- Job: carries a palletizing robot's swivel reducer on its fixed pedestal. 200 a year.
- Datum: the pedestal's top seat, on the swivel axis.
- Pedestal ring: pilot bore 440 mm, flat seat out to 500 mm, 28 mm thick; 630 mm clear inside below it.
- Reducer's fixed carrier: 340 mm across, held by nine M16 screws at radius 128 mm, at 60, 180 and 300 degrees and 16 degrees either side of each. Its O-ring is 312 mm inside.
- Reducer's turning case: 400 mm across from 12 mm above the carrier's face, 450 mm from 41 mm above it.
- Cable tube through the centre: 90 mm, with a 130 mm flange on top, four M6 at radius 56 mm, and an O-ring.
- Cable liner from below: 78 mm sleeve, four M5 at radius 68 mm.
- Grease must reach the carrier's bore and its crankshafts, which sit in 30 mm bores at radius 125 mm, open below. It comes from below, by a tube with an M10 x 1 fitting.
- Loads: 6,100 Nm of swivel torque, about 8 kNm of tilting.

This is a stiff disc with a seat on each side, all round one axis. I cast it in ductile iron and turn it all over, so pilot and seats run true.

A 439.85 mm spigot drops into the pedestal, and an 18 mm flange, 492 mm across, rests on the seat. Eighteen M10 fit on a 468 mm circle between pilot and rim. At 40 kN each and a friction of 0.15 they hold 18 x 40 x 0.15 x 0.234 = 25 kNm, against 6.1.

The carrier's seat lies 16 mm below the pedestal's, in a 410 mm dish that clears the turning case by 5 mm all round. Under the seat the iron is 40 mm thick, so the M16 holes, 31 mm deep with their core, stay blind and hold the grease.

A sump 228 mm across and 4 mm deep spreads grease from one port to the bore and the crankshafts. The centre bore has a groove for the tube's O-ring.

The model, in build123d:

```python
"""Deck."""

import math
from typing import NamedTuple
from build123d import *

UP, DOWN = (0, 0, 1), (0, 0, -1)
STANDING = (Align.CENTER, Align.CENTER, Align.MIN)
PITCH = {3: 0.5, 4: 0.7, 5: 0.8, 6: 1, 8: 1.25, 10: 1.5, 12: 1.75, 16: 2}  # ISO 261 coarse
CLEARANCE = {3: 3.4, 4: 4.5, 5: 5.5, 6: 6.6, 8: 9, 10: 11, 12: 13.5, 16: 17.5}  # ISO 273 medium


class Holes(NamedTuple):
    """Like holes. kind: "plain", "tap" (drawn at the major diameter) or "ream"; at: their mouths."""

    kind: str
    d: float
    at: list
    depth: float
    along: tuple = DOWN
    blind: bool = False
    sink: tuple = None  # counterbore: diameter, depth
    cone: float = 0  # countersink diameter
    pitch: float = 0  # of a fine thread


class Reducer(NamedTuple):
    """A two-stage cycloidal reducer, with z from its output face."""

    ratio: float
    torque: float  # rated, N m
    length: float
    carrier_d: float
    bore: float
    case_d: float
    case_from: float
    flange_d: float
    flange: tuple  # from, to
    case_bolt: int
    case_bolts: list
    tapped: bool
    pin_circle: float
    pin_d: float
    discs: tuple  # from, to
    crank_r: float
    crank_d: float
    planet_d: float
    planets: tuple  # from, to
    posts: tuple  # inner radius, outer radius, half angle
    bolt: int
    bolts: list
    bolt_seat: float
    seal: float  # bore of the O-ring in the output face


def polar(radius, angle, about=(0, 0)):
    return about[0] + radius * math.cos(math.radians(angle)), about[1] + radius * math.sin(math.radians(angle))


def circle_of(radius, count, first=0):
    return [polar(radius, first + 360 * k / count) for k in range(count)]


def on_posts(radius, *offsets):
    return [polar(radius, post + side * a) for post in (60, 180, 300) for a in offsets for side in ((-1, 1) if a else (1,))]


def level(points, z):
    return [(x, y, z) for x, y in points]


def grease_port(mouth, along, depth, blind=False):
    """A passage, and the thread of its grease fitting."""
    return [Holes("plain", GREASE_BORE, [mouth], depth, along, blind), Holes("tap", 10, [mouth], PLUG_L + 2, along, True, pitch=PLUG_PITCH)]


DECK_PLAY = 0.15
GLAND_DEPTH = 2.4
GLAND_WIDTH = 3.6
SWIVEL_GEAR = Reducer(ratio=35.61, torque=3136, length=86, carrier_d=340, bore=140, case_d=400, case_from=12, flange_d=450, flange=(41, 71), case_bolt=12,
                      case_bolts=[polar(212, a) for a in range(-150, 151, 30)], tapped=True, pin_circle=368, pin_d=8, discs=(24, 58), crank_r=125, crank_d=30,
                      planet_d=85, planets=(72, 84), posts=(102, 152, 26), bolt=16, bolts=on_posts(128, 0, 16), bolt_seat=68, seal=312)
PLUG_PITCH, PLUG_L, GREASE_BORE = 1, 8, 6  # pitch and length of the M10 x 1 grease fitting's thread, and the passage's bore. New grease goes in here, on the reducer's output side, and drives the old out on its motor side
DECK_SPIGOT = 440
GREASE_ANGLE = 125
DECK_BOLTS = circle_of(234, 18, 10)
DECK_D, DECK_FLANGE, DECK_SEAT, DECK_BOTTOM, DECK_DISH = 492, 18, -16, -56, 410
SUMP_D, SUMP_DEPTH, SUMP_PORT = 228, 4, polar(90, GREASE_ANGLE)  # leads the grease under the carrier, to its bore and its crankshafts
DECK_SUMP = DECK_SEAT - SUMP_DEPTH
TUBE_D = 90
TUBE_SCREWS = circle_of(56, 4, 45)
DECK_PROFILE = [(TUBE_D / 2, DECK_BOTTOM, 1), ((DECK_SPIGOT - DECK_PLAY) / 2, DECK_BOTTOM, 1), ((DECK_SPIGOT - DECK_PLAY) / 2, 0), (DECK_D / 2, 0, 1), (DECK_D / 2, DECK_FLANGE, 1),
                (DECK_DISH / 2, DECK_FLANGE, 1), (DECK_DISH / 2, DECK_SEAT + 6), (SWIVEL_GEAR.carrier_d / 2, DECK_SEAT + 6, 1), (SWIVEL_GEAR.carrier_d / 2, DECK_SEAT),
                (SUMP_D / 2, DECK_SEAT), (SUMP_D / 2, DECK_SUMP), (TUBE_D / 2 + GLAND_WIDTH, DECK_SUMP), (TUBE_D / 2 + GLAND_WIDTH, DECK_SUMP - GLAND_DEPTH), (TUBE_D / 2, DECK_SUMP - GLAND_DEPTH)]
LINER_SCREWS = circle_of(68, 4, 45)
DECK_HOLES = [Holes("plain", CLEARANCE[10], level(DECK_BOLTS, DECK_FLANGE), DECK_FLANGE), Holes("tap", 16, level(SWIVEL_GEAR.bolts, DECK_SEAT), 25, blind=True),
              Holes("tap", 6, level(TUBE_SCREWS, DECK_SUMP), 15, blind=True), Holes("tap", 5, level(LINER_SCREWS, DECK_BOTTOM), 13, UP, True),
              *grease_port((*SUMP_PORT, DECK_BOTTOM), UP, DECK_SUMP - DECK_BOTTOM)]


def chamfered(profile):
    """The corners of a turned profile, with its chamfers cut."""
    points = []
    for before, (r, z, *edge), after in zip(profile[-1:] + profile, profile, profile[1:] + profile[:1]):
        for other in (before, after) if edge else ():
            share = edge[0] / math.dist((r, z), other[:2])
            points.append((r + (other[0] - r) * share, z + (other[1] - z) * share))
        points += [] if edge else [(r, z)]
    return points


def turn(profile, at=(0, 0), mode=Mode.ADD):
    """Revolves a profile about an upright axis."""
    with BuildSketch(Plane.XZ) as half:
        Polygon(*chamfered(profile), align=None)
    revolve(Pos(*at) * half.sketch, Axis((*at, 0), UP), mode=mode)


def drill(*groups):
    """Cuts holes; a blind thread has three pitches of core hole under it."""
    for h in groups:
        pitch = h.pitch or PITCH.get(h.d, 0)
        with Locations(*[Plane(p, z_dir=h.along).location for p in h.at]):
            Cylinder(h.d / 2, h.depth, align=STANDING, mode=Mode.SUBTRACT)
            if h.kind == "tap" and h.blind:
                Cylinder((h.d - pitch) / 2, h.depth + 3 * pitch, align=STANDING, mode=Mode.SUBTRACT)
            if h.sink:
                Cylinder(h.sink[0] / 2, h.sink[1], align=STANDING, mode=Mode.SUBTRACT)
            if h.cone:
                Cone(h.cone / 2, 0, h.cone / 2, align=STANDING, mode=Mode.SUBTRACT)


profile = DECK_PROFILE
holes = DECK_HOLES

with BuildPart() as part:
    turn(profile)
    drill(*holes)

result = part.part
```
